- This link spans the forearm of a robot arm, between an elbow fitting and a wrist fitting, and the arm's wires run inside it.
- Datum: the elbow fitting's shoulder. The wrist fitting's shoulder faces it 246.5 mm away. Both shoulders are 75 mm across.
- From each shoulder a plug of 70.9 mm diameter reaches 25 mm into the link.
- Each plug carries a 3 x 8 mm dowel lying lengthwise, its centre at 34.8 mm radius, from 2.5 to 10.5 mm off the shoulder. Both dowels must end up in line, since they set the wrist parallel to the elbow.
- Bending: 150 N m in work, at most 255 N m in an emergency stop. Twist: 28 N m.
- It hangs far out on the arm, so mass counts. It is visible, and gets wiped down.
- 5,000 a year.

A round tube gives the most stiffness for its mass in bending and twist, so I take drawn 6061-T6, 75 mm across with a 2.5 mm wall, flush with both shoulders. It is sawn and faced to 246.5 mm and anodised.

Drawn bores vary too much for a bonded joint. Each end is therefore bored to 71 mm for 26 mm, which leaves 0.05 mm a side for retaining compound. A chamfer leads the plug in.

The wall is 2 mm there, and this is the weakest section: 255,000 / 8,150 mm³ = 31 MPa, far below the alloy's yield.

A keyway 11 mm long at each end takes the part of the dowel that stands out of the plug. It cuts 0.85 mm into the wall. Both keyways lie on one line along the tube, so the tube itself sets the wrist's angle while the compound cures.

CAD program (CadQuery, mm):

```python
"""Forearm tube. Its two keyways lie in line, and set wrist 1 parallel to the elbow."""

import cadquery as cq

FOREARM = 392.2
WRIST_2_OFFSET = 99.7
LARGE_GAP = 12  # gap: the band's groove beyond the mouth
SMALL_MOUTH, SMALL_GAP = -44.5, 8
SMALL_PORT = WRIST_2_OFFSET + SMALL_MOUTH - SMALL_GAP
NECK_L = LARGE_GAP / 2
KEY_D = 3
KEY_PLAY = 0.05
FLARE_LAND = 4
BEND_REACH = 59.5
FORE_TUBE_R, FORE_WALL, FORE_FLARE, FORE_RUN_OUT = 37.5, 2.5, 11, 3
FORE_LAP = 25
FORE_COLLAR = 1
FORE_SEAT_R = 35.5
FORE_KEY_R = 34.8
FORE_KEYWAY_L = 11
FORE_TUBE_FROM = NECK_L + FLARE_LAND + FORE_FLARE + FORE_RUN_OUT
FORE_TUBE_L = FOREARM - BEND_REACH - NECK_L - FORE_TUBE_FROM - SMALL_PORT - SMALL_GAP - FORE_COLLAR

tube = cq.Workplane("XY").circle(FORE_TUBE_R).circle(FORE_TUBE_R - FORE_WALL).extrude(FORE_TUBE_L)

seat_l = FORE_LAP + 1
for start in (0, FORE_TUBE_L - seat_l):
    tube = tube.cut(cq.Workplane("XY", origin=(0, 0, start)).circle(FORE_SEAT_R).extrude(seat_l))
for end in ("<Z", ">Z"):
    tube = tube.faces(end).edges(cq.selectors.RadiusNthSelector(0)).chamfer(0.3)

for start in (0, FORE_TUBE_L - FORE_KEYWAY_L):
    keyway = (
        cq.Workplane("XY", origin=(FORE_KEY_R + KEY_PLAY, 0, start))
        .circle(KEY_D / 2)
        .extrude(FORE_KEYWAY_L)
    )
    tube = tube.cut(keyway)

result = tube
```
